The front half of a jointed snow plow robot is a welded steel tub, and this wall closes its end at the waist. Measured from the axis of the cable conduit that passes through it, the tub's side walls have their inner faces 135 mm to either side and the deck's underside lies 57 mm above. The deck has two slots, 30.4 × 8.4 mm, centred 80 mm either side. At this end the side walls reach 65 mm below the axis, and the belly pan's upper edge lies 64 mm below it, 11 mm in from the wall's outer face. The wall carries two 8 mm steering lugs with their inner faces 49 mm above and below the axis; each has a tongue 80 mm wide and 8 mm long. A tie plate, 142 mm out from the wall, holds their inner faces 98 mm apart, and the lugs go in on it as one. Either lug can bring 2.7 kN fore and aft, with brief peaks of twice that. The conduit's M32 gland has a 15 mm thread and a 6 mm nut, 41 mm across flats. Slush reaches the outside. We need 50 a year.

The wall has to place two steering lugs accurately and pass a gland, all inside a welded tub. I cut it flat from 8 mm S235 by laser, so the outline and the lugs' tie do the locating and no weld jig has to find the lugs.

Eight millimetres matches the length of the lugs' tongues, and with the 6 mm nut it uses 14 of the gland's 15 mm of thread. The plate is 270 mm wide to fit between the side walls. Two 30 mm tabs rise 2.5 mm into the deck's slots.

The notches for the tongues are 80.4 mm wide, and the lugs slide straight into them from the waist. Their inner edges lie 48.8 mm from the axis, which leaves 0.2 mm of play. The upper notch is open to the top edge, where the deck covers it. The gland's hole is 32.3 mm, and the nut's corners stay 25 mm from either notch. The wall is powder coated with the tub after welding.

The wall also has to keep slush out of the tub. Its lower edge is 62 mm below the axis and the lower lug ends at 57, so a notch open to that edge would leave a hole under the lug, 80 mm wide and 5 mm high. The lower notch is therefore closed 57.2 mm below the axis, which leaves a 4.8 mm strip under the lug, and the lugs' welds close the 0.2 mm of play. A 3.7 mm gap runs along the belly pan, and takes a bead of seam sealer after coating.

CAD program (CadQuery, mm):

```python
"""Front bulkhead. Its origin is the conduit's axis at the outer face; y points up, and z into the tub."""

import math
import cadquery as cq

PLATE = 5
HEAVY = 8
TUB_X = 140
TUB_TOP = 322
TUB_IN = TUB_X - PLATE
CHINE_Z = 200
TAB_L = 30
TAB_H = 2.5
TAB_PLAY = 0.4
BULKHEAD_TAB = 80
ROLL_Z = 265
LUG_TONGUE = 80
FORK_HALF = 49
SIDES = (-1, 1)


def notch(floor):
    """Takes the tongue of a steering lug, whose inner face lies this far above or below the conduit's axis. The upper one opens to the deck; the lower one is closed against slush."""
    middle = floor + math.copysign(HEAVY / 2, floor)
    return (
        cq.Workplane("XY")
        .center(0, middle)
        .rect(LUG_TONGUE + TAB_PLAY, HEAVY + TAB_PLAY)
        .extrude(HEAVY)
    )


bore = 32.3
lugs = (FORK_HALF, -FORK_HALF)

tabs = (
    cq.Workplane("XY")
    .pushPoints([(s * BULKHEAD_TAB, TUB_TOP - ROLL_Z) for s in SIDES])
    .rect(TAB_L, 2 * TAB_H)
    .extrude(HEAVY)
)

wall = (
    cq.Workplane("XY", origin=(0, CHINE_Z + 3 - ROLL_Z, 0))
    .box(2 * TUB_IN, TUB_TOP - CHINE_Z - 3, HEAVY, centered=(True, False, False))
    .edges("|Z")
    .fillet(1)
    .union(tabs)
    .cut(cq.Workplane("XY").circle(bore / 2).extrude(HEAVY))
)
for floor in lugs:
    wall = wall.cut(notch(floor))

result = wall
```
